Three live contacts on the back of a 240 V busway unit need insulating covers that still let the duct's bars in.

Positions in mm: across from the outlet's centre, along from the contacts' centreline, back from the duct's face.
- Bars 6.35 thick run along the duct at -45.5, 0 and 45.5 across, edges 35 back.
- The contacts there are 24 wide along the duct, spread to about 17 across it and reach 67.5 back.
- A bare neutral contact, 24 x 11.2, passes at 74 across.
- The unit's 1.5 thick rear panel lies against the duct's face. It has three openings of 53 x 32, corner radius 5, and M4 studs at ±22.75 across, ±26 along.
- Inside the panel, room is 68 along and from -67 to 85 across. A flat base 148 x 66, centred 10 across, presses from the box side.
- A 12 mm test finger must not reach the three contacts.
- Ambient up to 40 °C; 1,000 sets a year.

All three covers are one compression moulding in BMC, a thermoset that insulates and does not soften beside warm contacts. A common flange joins them, so one tool and one clamping serve all three phases.

- Each cover is 52 x 31 mm outside with 3 mm walls, and enters its panel opening with 0.5 mm all round. It reaches 78 mm behind the duct's face, 10.5 mm past the contacts.
- A slot across each tip admits the bar. It narrows from 9 mm at the mouth to 8 mm, with 0.6 degrees of draft a side, which leaves the 6.35 mm bar at least 0.8 mm of play a side. It is 47 mm deep, and its rounded floor stops 2.7 mm short of the bar's corners.
- The finger need sets the mouth and the reach. The standard 12 mm finger tapers over its last 20 mm, so about 18 mm of it passes an 11.5 mm mouth, and in covers that reach only 75 mm the contacts lie 7.5 mm inside. With the 9 mm mouth and 78 mm reach, the finger stops about 9.1 mm in, 1.4 mm short of the contacts, to be tested. Before the tool is made, the duct must be checked for room 78 mm behind its face, and its bars for entry with the slot's play.
- The flange is 3 mm thick and, like the base that clamps it, 148 x 66 mm. It has four 4.5 mm stud holes and a 26 x 13 mm opening for the neutral.
- Hollows open toward the box and slots toward the tip. With 0.6 degrees of draft on the walls, the part leaves the mould without slides.

The model, in CadQuery:

```python
"""Shrouds. x runs along the duct, y across it and z back from the panel's inner face, 1.5 mm before the duct's face."""

import cadquery as cq

WALL = 3
DRAFT = 0.6
M4_HOLE = 4.5
STAB_PITCH = 45.5
STAB_Y = [-STAB_PITCH, 0, STAB_PITCH, 74]  # the fourth is the bare neutral
SHROUD, SHROUD_LENGTH, SHROUD_R, FORK_SLOT = (52, 31), 79.5, 5, (8, 47)
STAB_PLATE = (66, 148)
STAB_PLATE_Y = 10
STUDS = [(z, s * STAB_PITCH / 2) for z in (-26, 26) for s in (-1, 1)]
STAB_W = 24


def holes(plane, d, points, reach=4):
    """The drills that pierce a piece, within reach of the plane."""
    return cq.Workplane(plane).pushPoints(points).circle(d / 2).extrude(reach, both=True)


def shroud_hollows():
    outline = (
        cq.Sketch()
        .rarray(1, STAB_PITCH, 1, 3)
        .rect(SHROUD[0] - 2 * WALL, SHROUD[1] - 2 * WALL)
        .reset()
        .vertices()
        .fillet(SHROUD_R - WALL)
    )
    return (
        cq.Workplane("XY", origin=(0, 0, -WALL))
        .placeSketch(outline)
        .extrude(SHROUD_LENGTH, taper=DRAFT)
    )


outline = (
    cq.Sketch()
    .rarray(1, STAB_PITCH, 1, 3)
    .rect(*SHROUD)
    .reset()
    .vertices()
    .fillet(SHROUD_R)
)
shrouds = (
    cq.Workplane("XY")
    .placeSketch(outline)
    .extrude(SHROUD_LENGTH, taper=DRAFT)
    .faces(">Z")
    .edges()
    .fillet(3.5)
)

plate = (
    cq.Workplane("XY", origin=(0, STAB_PLATE_Y, -WALL))
    .box(*STAB_PLATE, WALL, centered=(True, True, False))
    .edges("|Z")
    .fillet(3)
)

forks = (
    cq.Sketch()
    .push([(y, SHROUD_LENGTH - FORK_SLOT[1] / 2) for y in STAB_Y[:3]])
    .trapezoid(FORK_SLOT[0] + 1, FORK_SLOT[1], 90 - DRAFT, angle=180)  # the 9 mm mouth stops the test finger short of the contacts
    .reset()
    .vertices("<Y")
    .fillet(FORK_SLOT[0] / 2 - 0.3)
)
fork_slots = cq.Workplane("YZ").placeSketch(forks).extrude(SHROUD[0], both=True)

neutral = cq.Workplane("XY", origin=(0, STAB_Y[3], 0)).box(STAB_W + 2, 13, 2 * WALL)

result = (
    shrouds.union(plate)
    .cut(shroud_hollows())
    .cut(fork_slots)
    .cut(neutral)
    .cut(holes("XY", M4_HOLE, STUDS))
)
```
